In each thruster of a small underwater vehicle, this part holds a flooded motor in the middle of a duct while leaving the water a way through. From the common axis, the motor offers a 28 mm base with a pilot 8.4 mm across and 2 mm high, and M3 threads at ±8 mm one way and ±9.5 mm the other; in line with those, the duct (68 mm bore, 82 mm outside) has four seats 10.3 mm wide and 5.5 mm deep, each with an M3 insert at 37.5 mm radius, and the motor cable leaves midway between two seats. It carries 9 N of thrust either way and 0.095 N m of torque, wet with pool or sea water, and 600 are used a year.

Everything it joins lies in one plane, so a flat piece will do: clear PET, 4 mm thick, laser-cut. PET is tough and less apt to craze than acrylic.

Four arms, 10 mm wide, drop into the seats with 0.3 mm of play and end flush with the duct's outside. In seats 5.5 mm deep, their top lies 1.5 mm below the lip. A hub of 15 mm radius covers the motor's base, and its 8.7 mm hole centres the pilot.

Thrust puts 2.25 N on each arm, 22.5 mm from the hub: 51 N mm on 26.7 mm³, or 1.9 MPa. Stress is no concern, so the arms could be narrower. As they are, they cover about a fifth of the bore. The corners between arms and hub are rounded by 4 mm, and all eight screw holes are 3.4 mm.

The part in CadQuery (millimetres):

```python
"""Motor cross."""

import math
import cadquery as cq

CLEAR3 = 3.4
DUCT_R = 41
BORE_R = 34
CROSS_T, ARM_W, CROSS_HUB_R, CROSS_FILLET, CROSS_SCREW_R = 4, 10, 15, 4, (DUCT_R + BORE_R) / 2
MOTOR_PILOT = 8.4
MOTOR_HOLES = [(8, 0), (0, 9.5), (-8, 0), (0, -9.5)]  # M3 on the standard 16 x 19 cross

cross = (
    cq.Workplane("XY")
    .rect(3 * DUCT_R, ARM_W)
    .extrude(CROSS_T)
    .union(cq.Workplane("XY").rect(ARM_W, 3 * DUCT_R).extrude(CROSS_T))
    .union(cq.Workplane("XY").circle(CROSS_HUB_R).extrude(CROSS_T))
    .edges("|Z")
    .filter(lambda e: math.hypot(e.Center().x, e.Center().y) < CROSS_HUB_R + 1)
    .fillet(CROSS_FILLET)
    .intersect(cq.Workplane("XY").circle(DUCT_R).extrude(CROSS_T))
)

cross = (
    cross.faces(">Z")
    .workplane(origin=(0, 0, CROSS_T))
    .hole(MOTOR_PILOT + 0.3)
    .pushPoints(MOTOR_HOLES)
    .hole(CLEAR3)
    .polarArray(CROSS_SCREW_R, 0, 360, 4)
    .hole(CLEAR3)
)

result = cross
```
